Needed: 1,000 covers a year, two per robot, to close the belt drives on the left and right flanks of a forearm against metal dust and knocks. With the origin on the wrist's bend axis at the milled joint face, that face is a 96 mm wide slot shape whose round ends are centred 265 mm behind and 4 mm ahead, with a recess 85 mm across sunk into it round the origin; M5 threads, 9 mm deep, lie on the centre line at −307.5 and 46.5 mm, and 42.5 mm above and below it at −193 and −79 mm. Pulleys 32 mm across stand at the origin and either 148.5 or 234 mm behind it, rise 9.4 mm from the face, and the cover may stand out by 20 mm at most.

The left and right drives differ only in where the rear pulley sits. One cover that is hollow over its whole length and symmetrical about its centre line serves both, from one pattern. It is sand cast in A356, with only the joint face, screw holes and notches machined.

The cover is 14 mm high with a 3.5 mm roof. That leaves 10.5 mm inside, 1.1 mm above the pulley screws. The flanks slope inward and thicken toward the rim, so the pattern draws easily.

The rim is about 10.5 mm wide at the joint, which leaves some 2 mm of sealing face inside each screw hole for liquid gasket, except at the front one. There the forearm's recess comes within 1.25 mm of the hole, so the bead must run unbroken over that strip. The screws sit in notches open to the outside, on seats 4 mm above the joint. An M5 × 12 then enters the forearm by 8 mm, and its head stays below the roof.

The part in CadQuery (millimetres):

```python
"""Side cover."""

import math
import cadquery as cq

WRIST_X = 640
CLEAR = {3: 3.4, 4: 4.5, 5: 5.5, 6: 6.6, 8: 9, 10: 11, 12: 13.5, 16: 18}
BODY_BACK = 327
BODY_TIP = 692
BODY_R = 48
COVER_H, COVER_WALL, COVER_TOP_R, COVER_SCREW_SEAT = 14, 3.5, 32, 4


def polar(r, angle, centre=(0, 0)):
    return centre[0] + r * math.cos(math.radians(angle)), centre[1] + r * math.sin(math.radians(angle))


BODY_ENDS = (BODY_BACK + BODY_R, 0), (BODY_TIP - BODY_R, 0)
COVER_RIM = BODY_R - 5.5
COVER_SCREWS = [(BODY_ENDS[0][0] - COVER_RIM, 0, 180), (447, COVER_RIM, 90), (561, COVER_RIM, 90), (BODY_ENDS[1][0] + COVER_RIM, 0, 0), (561, -COVER_RIM, -90), (447, -COVER_RIM, -90)]
COVER_ENDS = [(x - WRIST_X, 0) for x, _ in BODY_ENDS]
COVER_MID = (COVER_ENDS[0][0] + COVER_ENDS[1][0]) / 2
COVER_SPAN = COVER_ENDS[1][0] - COVER_ENDS[0][0]


def cover_slot(level, r):
    """The outline of the cover, with ends of radius r, at a height."""
    return cq.Workplane("XY", origin=(COVER_MID, 0, level)).slot2D(COVER_SPAN + 2 * r, 2 * r)


def side_cover_casting():
    skirt = cover_slot(-2, BODY_R).extrude(5, taper=3)
    slope = math.degrees(math.atan2(BODY_R - COVER_TOP_R, COVER_H - 3))
    crown = cover_slot(3, BODY_R - 5 * math.tan(math.radians(3))).extrude(COVER_H - 3, taper=slope)
    cavity = (
        cover_slot(-2, BODY_R - 9)
        .extrude(COVER_H - COVER_WALL + 2, taper=38)
        .faces(">Z").edges().fillet(3)
    )
    return skirt.union(crown).faces(">Z").edges().fillet(4).cut(cavity)


# joint face
joint_face = cq.Workplane("XY", origin=(COVER_MID, 0, -3)).box(390, 120, 3, centered=(True, True, False))

# screws
screws = (
    cq.Workplane("XY")
    .pushPoints([(x - WRIST_X, z) for x, z, _ in COVER_SCREWS])
    .circle(CLEAR[5] / 2)
    .extrude(9)
)

result = side_cover_casting().cut(joint_face).cut(screws)

# notches
for x, z, a in COVER_SCREWS:
    notch = (
        cq.Workplane("XY", origin=(0, 0, COVER_SCREW_SEAT))
        .center(*polar(4, a, (x - WRIST_X, z)))
        .slot2D(8 + 2 * 5, 2 * 5, a)
        .extrude(9)
    )
    result = result.cut(notch)
```
